Needed at 20,000 a year: a compound gear for a servo's slow end, free on a fixed 1.5 mm pin and resting on a 2.6 mm hub that serves as height zero. A 10-tooth PBT pinion (module 0.4, 25 degrees, 4.92 mm over tips) 9.2 mm to one side drives it between 4.6 and 8.3 mm up at 3.6:1, and it drives a 25-tooth PBT gear (module 0.65, 25 degrees, 17.2 mm over tips) 11.375 mm to the other side, between 0 and 4.6 mm up, at 2.5:1. A fixed boss, 4.2 mm across, comes down round the pin to 6.65 mm and the ceiling is at 8.6 mm; stall torque here is 0.30 N m.

The driven gear lies low and the driving pinion high, so this gear hangs with its pinion down and its wheel on top. The wheel starts at 5.0 mm and passes 0.4 mm over the driven gear.

The ratios give a 36-tooth wheel and a 10-tooth pinion. At stall the pinion carries 0.30 / 0.00325 = 92 N, less about 10% for friction, which is too much for unfilled plastic. PA6-GF30 takes it and avoids running PBT on PBT. The pinion is 5 mm long, and its root leaves 1.8 mm round the 1.55 mm bore.

A dish 9.4 mm across and 1.8 mm deep in the wheel makes room for the fixed boss. It also brings the web down from 3.3 to 1.5 mm, nearer to the rim's 1.9 mm, so the wheel shrinks more evenly.

The gear is moulded to size. Three gates sit in wells in the pinion's end, so the melt joins there before it spreads into the wheel, and the stubs stay clear of the hub below.

CAD program (FreeCAD, mm):

```python
"""Third gear."""

import math
import FreeCAD as App
import Part
from FreeCAD import Vector

LIP_DRAFT = 2.0
LEAD_IN = 0.3
DECK_Z = 23.0
EDGE_R = 0.5
PIN_SPAN, OUT_SPAN = 9.2, 11.375
STAGE_3 = (0.4, 10, 36, 0.15, 25, PIN_SPAN)
STAGE_4 = (0.65, 10, 25, 0.25, 25, OUT_SPAN)
BACKLASH, TIP_CLEARANCE = 0.07, 0.25  # taken off the wheels; in modules
G1_FACE, G2_FACE, G3_FACE, G4_FACE = 1.2, 1.5, 3.3, 4.6
DECK_GAP, G1_GAP, G2_GAP, G4_GAP = 0.3, 0.55, 0.45, 0.4  # over the deck and each wheel: more than float and rock take up, so only hubs touch
G1_Z = DECK_Z + DECK_GAP
G2_Z = G1_Z + G1_FACE + G1_GAP
G3_Z = G4_Z = G2_Z + G2_FACE + G2_GAP
STACK_TOP = G4_Z + G4_FACE + G4_GAP + G3_FACE
G3_H = STACK_TOP - G3_Z
G3_DISH_D = 9.4
G3_DISH_H = 1.8
GATES, GATE_WELL_D, GATE_WELL_H = 3, 1.1, 0.4  # the pin gates are sunk in wells, so their stubs touch nothing
G3_GATE_R = 1.75
GEAR_BORE = 1.55


def circles_at(shape, z, d):
    """The round edges of one diameter at a height."""
    return [e for e in shape.Edges if isinstance(e.Curve, Part.Circle) and abs(e.Curve.Center.z - z) < 1e-4 and abs(2 * e.Curve.Radius - d) < 0.02]


def polar(r, angle):
    return Vector(r * math.cos(angle), r * math.sin(angle), 0)


def involute(angle):
    return math.tan(angle) - angle


def gear_outline(module, teeth, pressure_angle, thickness, tip_r, root_r):
    """Involute teeth, so thick on the pitch circle; each root is one round, tangent to both flanks. One tooth points along +x."""
    alpha, step = math.radians(pressure_angle), 2 * math.pi / teeth
    base_r = module * teeth / 2 * math.cos(alpha)

    def roll(r):
        return math.acos(min(base_r / r, 1))

    def half(r):
        return thickness / (module * teeth) + involute(alpha) - involute(roll(r))

    foot_r = root_r
    for _ in range(30):  # where the round leaves the flank
        gap = step / 2 - half(foot_r)
        foot_r += root_r - foot_r * (math.cos(roll(foot_r)) - math.sin(gap)) / math.cos(gap + roll(foot_r))
    start_r = max(base_r, foot_r)
    radii = [start_r + (tip_r - start_r) * k for k in (0, 0.05, 0.2, 0.4, 0.6, 0.8, 1)]
    edges = []
    for at in (k * step for k in range(teeth)):
        for side in (-1, 1):
            start_tangent, tip_tangent = [polar(1, at + side * (half(r) - roll(r))) for r in (start_r, tip_r)]
            flank = Part.BSplineCurve()
            flank.interpolate(Points=[polar(r, at + side * half(r)) for r in radii], InitialTangent=start_tangent, FinalTangent=tip_tangent)
            edges.append(flank.toShape())
            if start_r > foot_r:
                edges.append(Part.LineSegment(polar(foot_r, at + side * half(start_r)), polar(start_r, at + side * half(start_r))).toShape())
        edges.append(Part.Arc(polar(tip_r, at - half(tip_r)), polar(tip_r, at), polar(tip_r, at + half(tip_r))).toShape())
        edges.append(Part.Arc(polar(foot_r, at + half(start_r)), polar(root_r, at + step / 2), polar(foot_r, at + step - half(start_r))).toShape())
    return Part.Face(Part.Wire(Part.sortEdges(edges)[0]))


def pinion_tip_r(stage):
    return stage[0] * (stage[1] / 2 + stage[3] + 1)


def wheel_tip_r(stage):
    """The teeth work two modules deep."""
    return stage[5] - pinion_tip_r(stage) + 2 * stage[0]


def pinion_tooth(stage):
    return stage[0] * (math.pi / 2 + 2 * stage[3] * math.tan(math.radians(stage[4])))


def pinion_outline(stage):
    module, teeth, _, _, pressure_angle, centres = stage
    return gear_outline(module, teeth, pressure_angle, pinion_tooth(stage), pinion_tip_r(stage), centres - wheel_tip_r(stage) - TIP_CLEARANCE * module)


def wheel_outline(stage):
    """The wheel's teeth fill the pinion's gaps at the centre distance, less the backlash."""
    module, pinion_teeth, teeth, _, pressure_angle, centres = stage
    alpha, across = math.radians(pressure_angle), module * (pinion_teeth + teeth)
    working = math.acos(across / 2 * math.cos(alpha) / centres)
    thickness = math.pi * module - pinion_tooth(stage) + across * (involute(working) - involute(alpha)) - BACKLASH
    return gear_outline(module, teeth, pressure_angle, thickness, wheel_tip_r(stage), centres - pinion_tip_r(stage) - TIP_CLEARANCE * module)


draft = math.tan(math.radians(LIP_DRAFT))

pinion = pinion_outline(STAGE_4).extrude(Vector(0, 0, G3_H - G3_FACE))
wheel = wheel_outline(STAGE_3).extrude(Vector(0, 0, G3_FACE)).translated(Vector(0, 0, G3_H - G3_FACE))
gear = pinion.fuse(wheel).removeSplitter()

# the dish evens the walls and takes the top case's boss
floor_z = G3_H - G3_DISH_H
floor_r = G3_DISH_D / 2 - G3_DISH_H * draft
dish = Part.makeCone(floor_r, G3_DISH_D / 2, G3_DISH_H, Vector(0, 0, floor_z))
dish = dish.makeFillet(EDGE_R, circles_at(dish, floor_z, 2 * floor_r))
gear = gear.cut(dish)

# gate wells
for k in range(GATES):
    well = Part.makeCone(GATE_WELL_D / 2, GATE_WELL_D / 2 - GATE_WELL_H * draft, GATE_WELL_H, polar(G3_GATE_R, 2 * math.pi * k / GATES))
    gear = gear.cut(well)

gear = gear.cut(Part.makeCylinder(GEAR_BORE / 2, G3_H + 2, Vector(0, 0, -1)))
gear = gear.makeChamfer(LEAD_IN / 2, circles_at(gear, 0, GEAR_BORE))

result = gear
Part.show(result)
```
